A welding torch hangs from a swinging shaft, and its angle on that shaft must be set by hand and then stay put against 7.6 N m. The datum is the shaft's axis and the face of a fixed spacer behind the part. The steel shaft is 10 mm across and ends 11.2 mm in front of that face, with a 12 mm washer, 1.2 mm thick, screwed onto its end. When slackened, the part must turn freely without coming off. A flat link is to be bolted on 21 mm to one side of the axis, by two M5 screws 6 and 22 mm above the axis and 7.5 mm in front of the spacer. Spatter and heat from the arc are close. 60 a year.

An angle that can be set anywhere rules out a key or splines, so the part is a slit clamp on the plain shaft. It is milled and reamed from 6061, then slit 1.5 mm wide with a saw.

One M5 screw crosses the slit 14 mm above the axis. With 4 kN in it, and the far side of the bore acting as hinge about 8 mm below the axis, each half presses with 4 × 22 / 8 = 11 kN. At a friction of 0.15 on a 5 mm radius, both together hold about 16 N m, twice what is asked.

The body is 15 mm thick. A recess 4 mm deep in front takes the end washer and leaves 11 mm on the shaft. That is 0.2 mm less than the shaft's length there, so the washer tightens on the shaft and the slack lever still turns. The link's face has two M5 threads 12.5 mm deep.

The model, in CadQuery:

```python
"""Lever. A slit clamp holds the torch's work angle. Slack, it swings freely between spacer and end washer; with 4 kN in its screw it holds 16 N m, twice the 7.6 N m asked.
The shaft's axis is the y axis, which points back; the spacer's face is at y = 53, and z is up."""

import math
import cadquery as cq

PITCH = {2.5: 0.45, 3: 0.5, 4: 0.7, 5: 0.8, 6: 1, 8: 1.25}
CORE = {2.5: 2.05, 3: 2.5, 4: 3.3, 5: 4.2, 6: 5, 8: 6.8}
CLEAR = {3: 3.4, 4: 4.5, 5: 5.5, 6: 6.6, 8: 9}
SEAT = {3: 6, 4: 7.5, 5: 9.5, 6: 11, 8: 14}  # counterbores for ISO 4762 heads
LEAD_IN = 0.5
RIGHT = 1
LEFT = -1


def polar(radius, angle):
    return (radius * math.cos(math.radians(angle)), radius * math.sin(math.radians(angle)))


WASHER_D = 12
SHAFT_BEARING = (10, 19, 5)
LEVER_FRONT, LEVER_T, LEVER_R, LEVER_LEFT, LEVER_RIGHT, LEVER_TOP, LEVER_LOW, LEVER_SLIT = 38, 15, 11, -9, 21, 28, 0, 1.5
LEVER_SCREW_AT, LEVER_SEAT, LEVER_RECESS = 14, 3, 4
LEVER_MID = LEVER_FRONT + LEVER_T / 2
LINK_SCREWS, LINK_THREAD = [(LEVER_MID, 6), (LEVER_MID, 22)], 12.5


def drill(x, spots, out, d, depth):
    """Drills for holes at the (y, z) spots of a face at x that looks out to the left or right."""
    return cq.Workplane("YZ", origin=(x, 0, 0)).pushPoints(spots).circle(d / 2).extrude(-out * depth)


def tap(x, spots, out, size, depth):
    """A blind thread, drilled two pitches deeper."""
    return drill(x, spots, out, size, depth).union(drill(x, spots, out, CORE[size], depth + 2 * PITCH[size]))


def counterbore(x, spots, out, size, seat, depth):
    return drill(x, spots, out, CLEAR[size], depth).union(drill(x, spots, out, SEAT[size], seat))


front = cq.Workplane("XZ", origin=(0, LEVER_FRONT, 0))
notch_z = math.sqrt(LEVER_R**2 - LEVER_LEFT**2)  # where the left side meets the round
screw = [(LEVER_MID, LEVER_SCREW_AT)]

result = (
    front.moveTo(LEVER_LEFT, notch_z)
    .threePointArc(polar(LEVER_R, -150), polar(LEVER_R, -math.degrees(math.acos(LEVER_R / LEVER_RIGHT))))
    .lineTo(LEVER_RIGHT, LEVER_LOW)
    .lineTo(LEVER_RIGHT, LEVER_TOP)
    .lineTo(LEVER_LEFT, LEVER_TOP)
    .close()
    .extrude(-LEVER_T)
    .edges("|Y")
    .edges(cq.selectors.NearestToPointSelector((LEVER_LEFT, LEVER_MID, notch_z)))
    .fillet(6)
    # the shaft's bore with its lead-in, and the washer's recess
    .cut(front.circle(SHAFT_BEARING[0] / 2).extrude(-LEVER_T))
    .faces(">Y")
    .edges(cq.selectors.RadiusNthSelector(0))
    .chamfer(LEAD_IN)
    .cut(front.circle((WASHER_D + 0.5) / 2).extrude(-LEVER_RECESS))
    # the slit
    .cut(
        cq.Workplane(origin=(0, LEVER_FRONT, 0))
        .box(LEVER_SLIT, LEVER_T, LEVER_TOP, centered=(True, False, False))
    )
    # the clamp's screw and the link's screws
    .cut(counterbore(LEVER_LEFT, screw, LEFT, 5, LEVER_SEAT, -LEVER_LEFT))
    .cut(tap(LEVER_SLIT / 2, screw, LEFT, 5, 13))
    .cut(tap(LEVER_RIGHT, LINK_SCREWS, RIGHT, 5, LINK_THREAD))
)
```
